Upper deck of a delivery robot's chassis. Positions are (x, y) from the centre: x sideways, y backward.

- Below: four columns with M8 threads at (±198, ±105).
- Above: two steel rails, each held by M6 screws from above at x ±198, y ±75 and ±128.
- A battery, 200 x 150 mm, centred at (0, 15), lifts out upward. Fingers must reach plugs in its rear face. Its lid has M4 screws 244 x 140 mm apart.
- Computer: M4, 144 x 76 mm apart, centred at (-50, -130). Circuit board: M3, 82 x 70 mm apart, at (122, -120).
- M4 cover supports: (±174, -92), (±174, -50), (±60, 116); hanging from below: (±100, -215). Cable clamps: (±124, 40).
- Cable bundles rise at (±145, -32) and (56, -150).
- Covers: x ±227, y -224.3 at the plate's top edge, where the leaning front comes closest.
- Load: 400 N of food, and a push on the head that adds 480 N up or down at each column.
- 150 a year.

Everything meets this plate from above or below, so it stays flat: S235 sheet, laser-cut, with no bends. It measures 424 x 363.5 x 4 mm and weighs about 3.6 kg.

The rails' screws lie only 23 and 30 mm from the columns, so the main load hardly bends the sheet. The thickness comes from the threads: 4 mm gives M4 more than five turns, so sixteen holes are tapped straight into it. The eight M6 threads are nuts pressed in from below, and the board's four standoffs are pressed in too.

The battery passes through an opening of 208 x 158 mm, with 4 mm to spare all round. Behind it a notch 70 mm wide and 30 mm deep lets fingers reach the plugs, and a strip of 16 mm still closes the rear edge.

Leads rise through three 30 mm holes, sized for bought grommets.

CAD program (OpenSCAD, mm):

```openscad
// Support plate.

$fn = 96;

SIDES = [1, -1];  // left, right
CLEAR_4 = 4.5;  // clearance holes
CLEAR_8 = 9;
CLINCH_HOLE_6 = 8.7;
STANDOFF_HOLE_3 = 4.2;
TAP_4 = 4;
PLATE_X = 212;
COLUMN_X = 198;
COLUMN_Y = 105;
SUPPORT_T = 4;
SUPPORT_Y = [-223.5, 140];
BATTERY = [200, 150, 105];
BATTERY_Y = 15;
PLUG_NOTCH = [70, 30];
COMPUTER = [154, 100, 38];
COMPUTER_AT = [-50, -130];
CONTROL_BOARD = [92, 80];
CONTROL_AT = [122, -120];
BOARD_INSET = 5;
CLAMP_X = 112;
CLAMP_Y = 40;
CLAMP_ARM = 12;
WAYS = [[145, -32], [-145, -32], [56, -150]];  // cable ways in the support plate
WAY_D = 30;
FOOT_BOLTS = [-128, -75, 75, 128];

function pattern(centre, width, length) =
    [for (i = SIDES, j = SIDES) centre + [i * width / 2, j * length / 2]];

// Each spot, and its twin on the other side.
function pairs(spots) = [for (side = SIDES, spot = spots) [side * spot[0], spot[1]]];

function board_holes(size, centre = [0, 0]) =
    pattern(centre, size[0] - 2 * BOARD_INSET, size[1] - 2 * BOARD_INSET);

COLUMNS = pattern([0, 0], 2 * COLUMN_X, 2 * COLUMN_Y);
LID_BOLTS = pattern([0, BATTERY_Y], BATTERY[0] + 44, 140);
COMPUTER_BOLTS = pattern(COMPUTER_AT, COMPUTER[0] - 10, 76);
HANGERS = pairs([[100, -215]]);
HOOD_REAR = pairs([[174, -92]]);
// a cover only lies on the first pair of supports, and is screwed to the second
DECK_RESTS = pairs([[174, -50]]);
DECK_REAR = pairs([[60, 116]]);
FOOT_HOLES = pairs([for (y = FOOT_BOLTS) [COLUMN_X, y]]);
CLAMP_BOLTS = pairs([[CLAMP_X + CLAMP_ARM, CLAMP_Y]]);

SUPPORT_TAPS = concat(LID_BOLTS, COMPUTER_BOLTS, HOOD_REAR, DECK_RESTS, DECK_REAR, CLAMP_BOLTS);

module rounded_rectangle(width, length, r) {
    offset(r = r)
        square([width - 2 * r, length - 2 * r], center = true);
}

module holes(d, spots) {
    for (spot = spots)
        translate(spot)
            circle(d = d);
}

linear_extrude(height = SUPPORT_T)
    difference() {
        translate([0, (SUPPORT_Y[0] + SUPPORT_Y[1]) / 2])
            rounded_rectangle(2 * PLATE_X, SUPPORT_Y[1] - SUPPORT_Y[0], 6);
        translate([0, BATTERY_Y])
            rounded_rectangle(BATTERY[0] + 8, BATTERY[1] + 8, 6);
        translate([0, BATTERY_Y + BATTERY[1] / 2 + 4])
            rounded_rectangle(PLUG_NOTCH[0], 2 * PLUG_NOTCH[1], 8);  // fingers reach the battery's plugs

        holes(CLINCH_HOLE_6, FOOT_HOLES);
        holes(CLEAR_8, COLUMNS);
        holes(CLEAR_4, HANGERS);
        holes(WAY_D, WAYS);
        holes(STANDOFF_HOLE_3, board_holes(CONTROL_BOARD, CONTROL_AT));
        holes(TAP_4, SUPPORT_TAPS);
    }
```
